The skirt of a robot is made of two thin ABS halves. Along each upright seam a strip is bonded inside the front half and sticks out behind the back half. This clip sits on the back half and keeps its edge from standing off.

Measured from the seam along the inside of the back half:

- The strip covers the first 14 mm. It is 4 thick and lies against the skirt.
- The back half is pushed on from behind, by hand, so the clip must find its way over the strip's edge unseen.
- The clip is bonded to the skirt further than 14 from the seam. Its middle lies 24 from it.
- A hand pulling at the seam puts up to 30 N on one clip.
- The skirt is slightly curved, and the strip's thickness varies a little.

800 are needed a year.

The clip is a foot with a finger, like a hook that slides behind the strip. The foot is 16 × 20 for the glue and starts 2 mm beyond the strip's edge. The finger reaches 11 towards the seam and so holds 9 mm of the strip.

The gap under the finger is 4.6. The extra 0.6 takes up the curve of the skirt and the strip's thickness. Over its last 5.5 mm the finger tapers from 4 to 2 on the side of the strip, so it catches the edge without being seen.

The strip bears on the full part of the finger, at most 5.5 from the foot: 30 × 5.5 / (20 × 4² / 6) = 3 MPa.

It is printed solid in PETG, lying on its side. The beads then run along the finger, and bending doesn't pull layers apart.

CAD program (CadQuery, mm):

```python
"""Seam clip. A foot, and a finger with a lead-in. The origin is the middle of the foot's glued face: the skirt lies above it, toward +z, and the seam 24 away, toward -x"""

import cadquery as cq

STRIP_T = 4
CLIP_W = 20
CLIP_FOOT = 16
CLIP_REACH = 11
CLIP_PLAY = 0.6

half, groove = CLIP_FOOT / 2, STRIP_T + CLIP_PLAY
tip, back = -half - CLIP_REACH, -groove - STRIP_T
clip = (
    cq.Workplane("XZ")
    .polyline([
        (half, 0),
        (-half, 0),
        (-half, -groove),
        (tip + CLIP_REACH / 2, -groove),
        (tip, back + STRIP_T / 2),
        (tip, back),
        (half, back),
    ])
    .close()
    .extrude(CLIP_W / 2, both=True)
)

result = clip
```
